When an adhesive syringe is changed, the new needle must end up where the old one was. This part locates the needle's hub below the head's tool plate. Heights are from the plate's lower edge, depths forward from its back face.

- The plate's back has an upright groove, 20.3 mm wide and 1.5 mm deep, with M4 threads on its centre line at heights 8.5 and 30.5. Behind the plate, 7 mm is free for everything, screw heads included.
- The needle's axis is at depth 35. Its tapered hub should seat at a diameter of 6.5 mm.
- Highest position: the seat 8 mm below the edge, just under the syringe holder, which ends 7.5 mm below.
- It must go down a further 94 mm, steplessly, without coming off.
- Drag on the needle puts about 1 N on the seat, which may yield 0.1 mm.
- Adhesive gets on it and is wiped off with solvent.
- One per machine, 300 a year.

A strip folded into an L does both jobs: a leg behind the tool plate and a foot under the needle. Stainless 304 stands the solvent. It is laser cut with its slot, folded once, and the 6.5 mm seat is drilled afterwards so that it lies true to the fold.

The leg is 20 mm wide and slides in the groove, which keeps it upright. Its slot is 4.5 mm wide and 22 + 94 + 4.5 = 120.5 mm long: screw spacing, travel and screw clearance. The slot's ends meet the screws at both limits, so the rest can't drop off.

Thickness follows from stiffness. Fully down, the seat hangs 110 mm below the lower screw, and 15.5 mm of width is left beside the slot. At 3 mm, 1 N moves it 110³ / (3 x 193,000 x 35) = 0.07 mm. At 2 mm it would be 0.22, too much.

The foot reaches 8 mm past the needle, with rounded corners.

CAD program (build123d, mm):

```python
"""Needle rest. The needle's taper hub seats in its foot, so a fresh syringe finds the same place. With the tool plate at the bottom of its stroke, a key reaches the screws from behind.

Drawn in its highest position. X points up, from 124.5 above the tool plate's lower edge; Z points forward, from the plate's back face; Y = 0 is the groove's centre line."""

import math
from collections import namedtuple
from build123d import *

PITCH = {3: 0.5, 4: 0.7, 5: 0.8, 6: 1, 8: 1.25}
TAP_DRILL = {3: 2.5, 4: 3.3, 5: 4.2, 6: 5, 8: 6.8}
CLEARANCE = {3: 3.4, 4: 4.5, 5: 5.5, 6: 6.6, 8: 9}
COUNTERBORE = {3: 6, 4: 8, 5: 9.5, 6: 11}
COUNTERSINK = {3: 6.72, 4: 8.96}  # ISO 10642
DRILL_POINT = 140
REAM_STOCK = 0.2
THICK = 3
Guide = namedtuple("Guide", "width height waist pitch sink top gap block_w block_l steel_l holes thread")
GUIDE_9 = Guide(9, 6.5, 7.4, 20, 3.5, 10, 2, 20, 39.9, 29.9, (16, 15), 3)
Slide = namedtuple("Slide", "letter length travel middle at carriage guide gauge rail blocks home sink block_screw")
Z_SLIDE = Slide("Z", 272, 100, -21, 29, 55, GUIDE_9, 51, 150, (0,), 1, 3.5, "Cap screw M3x10")
Z_MIDDLE = 545
TOOL_T = 8
HOLDER_TOP = -63
HOLDER_L = 69
HOLDER_T = 8
RING_OUT = 19
BARREL_TOP = 610.5
NEEDLE_SEAT = 6.5
ADAPTER_SKIRT = 5.5
REST_W, REST_NOSE, REST_TOP = 20, 8, HOLDER_TOP - HOLDER_L - 0.5
REST_SCREWS = (-116, -94)
REST_SUNK = 1.5
SYRINGE_DROP = BARREL_TOP - ADAPTER_SKIRT - Z_MIDDLE - Z_SLIDE.at - HOLDER_TOP
WAYS = {"+X": (1, 0, 0), "-X": (-1, 0, 0), "+Y": (0, 1, 0), "-Y": (0, -1, 0), "+Z": (0, 0, 1), "-Z": (0, 0, -1)}
DOWN = (Align.CENTER, Align.CENTER, Align.MAX)
Holes = namedtuple("Holes", "kind size face at depth sink rim", defaults=(0, 0))
Windows = namedtuple("Windows", "length width radius face at depth blind", defaults=(False,))


def outline(*corners):
    """A sketch through corners (a, b), or (a, b, radius) where they are rounded."""
    with BuildSketch() as shape:
        Polygon(*[c[:2] for c in corners], align=None)
        for radius in sorted({c[2] for c in corners if len(c) == 3}):
            fillet([v for v in shape.vertices() if any(c[2:] == (radius,) and math.dist(c[:2], (v.X, v.Y)) < 1e-4 for c in corners)], radius)
    return shape.sketch


def on_face(face, at):
    return Plane(at, x_dir=(0, 1, 0) if "X" in face else (1, 0, 0), z_dir=WAYS[face])


def core_of(holes):
    """The drill and its depth, for a blind hole that is tapped or reamed."""
    return (TAP_DRILL[holes.size], holes.depth + 3 * PITCH[holes.size]) if holes.kind == "blind" else (holes.size - REAM_STOCK, holes.depth + 1)


def mouth_of(holes):
    return COUNTERBORE[holes.size] if holes.kind == "bored" else holes.size


def machine(*features):
    """Cuts holes and windows into the part that is being built."""
    for f in features:
        planes = [on_face(f.face, p) for p in f.at]
        if isinstance(f, Windows):
            with BuildSketch(*planes) as opening:
                if 2 * f.radius < f.width:
                    RectangleRounded(f.length, f.width, f.radius)
                elif f.length > f.width:
                    SlotOverall(f.length, f.width)
                else:
                    Circle(f.radius)
            extrude(opening.sketch, f.depth, dir=-Vector(WAYS[f.face]), mode=Mode.SUBTRACT)
            continue
        with Locations(*planes):
            if f.kind == "sunk":
                CounterSinkHole(CLEARANCE[f.size] / 2, COUNTERSINK[f.size] / 2, f.depth, 90)
            elif f.kind == "bored":
                CounterBoreHole(CLEARANCE[f.size] / 2, COUNTERBORE[f.size] / 2, f.sink, f.depth)
            else:
                Cylinder(f.size / 2, f.depth, align=DOWN, mode=Mode.SUBTRACT)
            if f.rim:
                Cone(mouth_of(f) / 2 - f.rim, mouth_of(f) / 2 + f.rim, 2 * f.rim, align=DOWN, mode=Mode.SUBTRACT)
            if f.kind in ("blind", "dowel"):
                core, deep = core_of(f)
                Cylinder(core / 2, deep, align=DOWN, mode=Mode.SUBTRACT)
                with Locations((0, 0, -deep)):
                    Cone(0, core / 2, core / 2 / math.tan(math.radians(DRILL_POINT / 2)), align=DOWN, mode=Mode.SUBTRACT)


REST_END, REST_OUT = REST_SCREWS[1] + SYRINGE_DROP + 8, TOOL_T + HOLDER_T + RING_OUT
REST_SLOT = Windows(REST_SCREWS[1] - REST_SCREWS[0] + SYRINGE_DROP + CLEARANCE[4], CLEARANCE[4], CLEARANCE[4] / 2, "+Z", [((sum(REST_SCREWS) + SYRINGE_DROP) / 2, 0, REST_SUNK)], THICK)
REST_SEAT = Holes("plain", NEEDLE_SEAT, "+X", [(REST_TOP, 0, REST_OUT)], THICK)

t, top, face = THICK, REST_TOP, REST_SUNK
with BuildPart() as rest:
    side = outline((REST_END, face), (top, face, t), (top, REST_OUT + REST_NOSE), (top - t, REST_OUT + REST_NOSE), (top - t, face - t, 2 * t), (REST_END, face - t))
    extrude(Plane.XZ * side, REST_W / 2, both=True)
    fillet(rest.edges().filter_by(Axis.X).group_by(Axis.Z)[-1], REST_NOSE)
    machine(REST_SLOT, REST_SEAT)

result = rest.part
```
